A servo's upper case part closes the gear room against spray, carries the upper shaft ends and hangs the servo from four 4.5 mm grommets on 48×10 mm at z 1.6. From the lower joint's centre, x towards the output and z up, it meets a 1.1×1.3 mm groove with 0.8 mm O-ring on a rounded 38×18.5 mm octagon and M2 screws at x ±17.5, y ±8, reaching z 6.7; at x 9.5 are a 17.1 mm wheel up to z 6.4, a 12×3 mm bearing from z 9 under 495 N at worst, and a 6.45 mm shaft ring of 0.6 mm cord at z 12.7; bushes 4.03 and 3.53 mm across, 2 mm long, start at z 9.1, x −1.5 and −10.5, above wheels of 14.9 mm up to z 8.8 and 14.55 mm up to z 1.6. A 3 mm wide lug, radius 7.4 mm, z 6.4 to 8.8, must stop 90° either side of +x at 4.41 N m, and the spline stays clear from z 13.5; 5,000 yearly.

Bearing, bushes and shaft ring all need true seats from one side, so the cover is milled from 6061-T6 bar, with those seats cut from below, and anodised black.

The gear room is 17.48 mm wide, 0.19 mm clear of the wheel on each side. Its roof lies at 9.3 mm, so the bushes stand 0.2 mm proud and keep gears off the aluminium. Two pockets thin the roof to about 1 mm where nothing bears on it.

The lug meets two blocks flat on flat over 1.15 × 2.2 mm. At 4.41 N m that is about 260 MPa, close to yield, so it suits a rare fault and not daily use.

The shaft ring runs in a 6.3 mm hole. A 20° lead-in opens to 6.52 mm, wider than the ring's 6.45 mm, so the ring is not cut on entry. The ears are 2.3 mm thick, with 2.6 mm slots from the grommet holes to the tips. The threads are 7.3 mm deep for 6.7 mm of screw.

The model, in CadQuery:

```python
"""Gear cover."""

from math import radians, sqrt, tan
import cadquery as cq

LENGTH, WIDTH = 40, 21
COVER_H = 12.5
CORNER_R, CORNER_CHAMFER = 3.5, 1.6  # output end, motor end
TOP_CHAMFER, SHOULDER_R = 1.5, 4.3
BOSS_D, BOSS_H, BOSS_BEVEL, SHAFT_HOLE_D = 14.3, 0.8, 0.5, 6.3
SCREW_X, SCREW_Y = 17.5, 8
SCREW_D = 2
SCREW_PITCH = 0.4
SCREW_THREAD_DEPTH = 7.3
SCREW_DRILL_DEPTH = 8.2
LEAD_IN = 0.3  # chamfer at the mouth of each bush's seat
EAR_SPAN, EAR_Z, EAR_T, EAR_R, EAR_CHAMFER, EAR_CHAMFER_END = 54.5, 1.6, 2.3, 1.6, 0.3, 21
MOUNT_X, MOUNT_Y, MOUNT_D, MOUNT_SLOT = 48, 10, 4.5, 2.6
SEAL_LENGTH, SEAL_WIDTH, SEAL_CUT, SEAL_R = 38, 18.5, 5.7, 4  # the groove's centre line, an octagon
SEAL_GROOVE_W = 1.1
TONGUE_H, TONGUE_PLAY = 0.65, 0.04
PINION_2_MODULE, PINION_2_TEETH, WHEEL_3_TEETH = 0.4, 9, 36
PINION_3_MODULE, PINION_3_TEETH, OUTPUT_WHEEL_TEETH = 0.5, 11, 33
OUTPUT_X = 9.5
CENTRE_X = OUTPUT_X - PINION_3_MODULE * (PINION_3_TEETH + OUTPUT_WHEEL_TEETH) / 2
REAR_X = CENTRE_X - PINION_2_MODULE * (PINION_2_TEETH + WHEEL_3_TEETH) / 2
WHEEL_3_Z, WHEEL_3_W = 6.6, 2.2
THRUST_H = 0.2
END_PLAY = 0.1
WHEEL_3_TOP = WHEEL_3_Z + WHEEL_3_W
STACK_TOP = WHEEL_3_TOP + THRUST_H
PIN_BUSH_SEAT_D, JOURNAL_BUSH_SEAT_D = 4, 3.5
BUSH_L = 2
BUSH_PROUD = 0.2
LUG_W = 3
SEAL_LEAD_IN, SEAL_LEAD_IN_ANGLE, SEAL_EDGE_R = 0.3, 20, 0.15
UPPER_BEARING_OD, UPPER_BEARING_W, UPPER_BEARING_OUTER_LAND = 12, 3, 10.3
UPPER_BEARING_Z = STACK_TOP
BEARING_RELIEF_H = 0.2
BEARING_LEAD_IN = 0.15
BEARING_SLIP = 0.01
BEARING_SEAT_D = UPPER_BEARING_OD + BEARING_SLIP
ROOF_Z = STACK_TOP + END_PLAY + BUSH_PROUD
STOP_BLOCK_Z, STOP_BLOCK_L, STOP_BLOCK_Y, STOP_BLOCK_R = WHEEL_3_Z, 3.3, 6.1, 1.6
ROOF_POCKET_X, ROOF_POCKET_Y, ROOF_POCKET_L, ROOF_POCKET_W, ROOF_POCKET_H = -4.8, 5.95, 18, 5.4, 2.2  # for lightness
CASE_SCREWS = [(sx * SCREW_X, sy * SCREW_Y) for sx in (-1, 1) for sy in (-1, 1)]
SHOULDER_X, SHOULDER_Z = SHOULDER_R - LENGTH / 2, COVER_H - SHOULDER_R
BEARING_TOP = UPPER_BEARING_Z + UPPER_BEARING_W
BEARING_SEAT_TOP = BEARING_TOP + END_PLAY
SEAL_MOUTH_Z, SEAL_MOUTH_D = BEARING_TOP + BEARING_RELIEF_H, SHAFT_HOLE_D + 2 * SEAL_LEAD_IN * tan(radians(SEAL_LEAD_IN_ANGLE))


def seal_outline(grow=0.0):
    """The octagon that passes inside the four screws; grow counts from the seal's centre line."""
    return (
        cq.Sketch()
        .rect(SEAL_LENGTH + 2 * grow, SEAL_WIDTH + 2 * grow)
        .vertices()
        .chamfer(SEAL_CUT + grow * (2 - sqrt(2)))
        .reset()
        .vertices()
        .fillet(SEAL_R + grow)
        .reset()
    )


def room_outline():
    """The inside of the tongue, and so of the gear room."""
    return seal_outline(TONGUE_PLAY - SEAL_GROOVE_W / 2)


def roof():
    """The top of the gear room, narrowed by the two blocks that the stop lug meets."""
    blocks = (
        cq.Workplane(origin=(OUTPUT_X - LUG_W / 2 - STOP_BLOCK_L / 2, 0, 0))
        .pushPoints([(0, side * (STOP_BLOCK_Y + WIDTH / 2)) for side in (-1, 1)])
        .rect(STOP_BLOCK_L, WIDTH)
        .extrude(ROOF_Z)
    )
    return (
        cq.Workplane()
        .placeSketch(room_outline())
        .extrude(ROOF_Z)
        .cut(blocks)
        .edges("|Z")
        .filter(lambda e: 0 < e.Center().x < OUTPUT_X and abs(e.Center().y) > STOP_BLOCK_Y + STOP_BLOCK_R)
        .fillet(STOP_BLOCK_R)
    )


def shoulder_cone():
    """Centre (x, z) of the shoulder chamfer's edge on the side face: an arc of the shoulder's own radius."""
    a, b = cq.Vector(CORNER_CHAMFER - LENGTH / 2, SHOULDER_Z, 0), cq.Vector(SHOULDER_X, COVER_H - TOP_CHAMFER, 0)
    chord = b - a
    across = chord.normalized().cross(cq.Vector(0, 0, 1))
    centre = (a + b) * 0.5 + across * sqrt(SHOULDER_R**2 - chord.Length**2 / 4)
    return centre.x, centre.y


def seat(x, z, d, depth, lead_in=LEAD_IN):
    """A round seat on the centre plane, going up from a chamfered mouth at z."""
    return (
        cq.Workplane("XZ", origin=(x, 0, z))
        .polyline([(0, 0), (d / 2 + lead_in, 0), (d / 2, lead_in), (d / 2, depth), (0, depth)])
        .close()
        .revolve(360, (0, 0, 0), (0, 1, 0))
    )


def shaft_hole():
    """The relief over the upper bearing's inner ring, and above it the shaft ring's lead-in and bore."""
    relief_r, bore_r = UPPER_BEARING_OUTER_LAND / 2, SHAFT_HOLE_D / 2
    profile = (
        cq.Sketch()
        .polygon([(0, -BEARING_RELIEF_H), (relief_r, -BEARING_RELIEF_H), (relief_r, 0), (SEAL_MOUTH_D / 2, 0),
                  (bore_r, SEAL_LEAD_IN), (bore_r, COVER_H), (0, COVER_H), (0, -BEARING_RELIEF_H)])
        .vertices(cq.selectors.BoxSelector((bore_r - 0.05, -0.05, -1), (SEAL_MOUTH_D / 2 + 0.05, SEAL_LEAD_IN + 0.05, 1)))
        .fillet(SEAL_EDGE_R)
        .reset()
    )
    return (
        cq.Workplane("XZ", origin=(OUTPUT_X, 0, SEAL_MOUTH_Z))
        .placeSketch(profile)
        .revolve(360, (0, 0, 0), (0, 1, 0))
    )


cone_x, cone_z = shoulder_cone()
ears = (
    cq.Workplane(origin=(0, 0, EAR_Z))
    .box(EAR_SPAN, WIDTH, EAR_T, centered=(True, True, False))
    .edges("|Z")
    .fillet(EAR_R)
)
mounts = cq.Workplane(origin=(0, 0, EAR_Z)).rarray(MOUNT_X, MOUNT_Y, 2, 2).circle(MOUNT_D / 2).extrude(EAR_T)
slots = (
    cq.Workplane(origin=(0, 0, EAR_Z))
    .rarray(EAR_SPAN, MOUNT_Y, 2, 2)
    .rect(EAR_SPAN - MOUNT_X, MOUNT_SLOT)
    .extrude(EAR_T)
)
ears = (
    ears.cut(mounts.union(slots))
    .edges(">Z or <Z")
    .chamfer(EAR_CHAMFER)
    .union(
        cq.Workplane(origin=(0, 0, EAR_Z))
        .box(2 * EAR_CHAMFER_END, WIDTH, EAR_T, centered=(True, True, False))
    )
)
# The chamfers run out in their cutter's cone
cutter = cq.Solid.makeCone(2 * EAR_CHAMFER, 0, 2 * EAR_CHAMFER)
for z, way in ((EAR_Z, 1), (EAR_Z + EAR_T, -1)):
    ears = ears.cut(
        cq.Workplane(cq.Plane((0, 0, z), (1, 0, 0), (0, 0, way)))
        .rarray(2 * EAR_CHAMFER_END, WIDTH + 2 * EAR_CHAMFER, 2, 2)
        .eachpoint(lambda loc: cutter.moved(loc), True)
    )

shoulder_chamfer = (
    cq.Workplane(origin=(cone_x, 0, cone_z))
    .polyline([(-SHOULDER_R, WIDTH / 2), (-2 * SHOULDER_R, WIDTH / 2), (-2 * SHOULDER_R, WIDTH / 2 - SHOULDER_R)])
    .close()
    .revolve(90, (0, 0, 0), (0, 1, 0))
)

# Body, with its top chamfer and shoulder
side = (
    cq.Workplane()
    .box(LENGTH, 2 * WIDTH, COVER_H, centered=(True, True, False))
    .edges("|Y and <X and >Z")
    .fillet(SHOULDER_R)
)
cover = (
    cq.Workplane()
    .rect(LENGTH, WIDTH)
    .extrude(COVER_H)
    .edges("|Z and >X")
    .fillet(CORNER_R)
    .edges("|Z and <X")
    .chamfer(CORNER_CHAMFER)
    .edges(">Z")
    .filter(lambda e: e.Center().x > SHOULDER_X)
    .chamfer(TOP_CHAMFER)
    .intersect(side)
    .cut(shoulder_chamfer)
    .cut(shoulder_chamfer.mirror("XZ"))
)

# Ears and boss
boss = (
    cq.Workplane(origin=(OUTPUT_X, 0, COVER_H))
    .circle(BOSS_D / 2)
    .extrude(BOSS_H)
    .edges(">Z")
    .chamfer(BOSS_BEVEL)
)
cover = cover.union(ears).union(boss)

# Tongue and gear room
tongue = cq.Workplane().placeSketch(seal_outline(SEAL_GROOVE_W / 2 - TONGUE_PLAY)).extrude(-TONGUE_H)
room = (
    cq.Workplane(origin=(0, 0, -TONGUE_H))
    .placeSketch(room_outline())
    .extrude(TONGUE_H + STOP_BLOCK_Z)
)
roof_pockets = (
    cq.Workplane()
    .pushPoints([(ROOF_POCKET_X, -ROOF_POCKET_Y), (ROOF_POCKET_X, ROOF_POCKET_Y)])
    .slot2D(ROOF_POCKET_L, ROOF_POCKET_W)
    .extrude(ROOF_Z + ROOF_POCKET_H)
)
cover = cover.union(tongue).cut(room).cut(roof()).cut(roof_pockets)

# Seats of the bearing and the two bushes, and the hole in which the shaft ring runs
cover = cover.cut(seat(OUTPUT_X, ROOF_Z, BEARING_SEAT_D, BEARING_SEAT_TOP - ROOF_Z, BEARING_LEAD_IN))
cover = cover.cut(shaft_hole())
for x, seat_d in ((CENTRE_X, PIN_BUSH_SEAT_D), (REAR_X, JOURNAL_BUSH_SEAT_D)):
    cover = cover.cut(seat(x, ROOF_Z, seat_d, BUSH_L - BUSH_PROUD))

# Four M2 threads
for d, depth in ((SCREW_D, SCREW_THREAD_DEPTH), (SCREW_D - SCREW_PITCH, SCREW_DRILL_DEPTH)):
    cover = cover.cut(cq.Workplane().pushPoints(CASE_SCREWS).circle(d / 2).extrude(depth))

result = cover
```
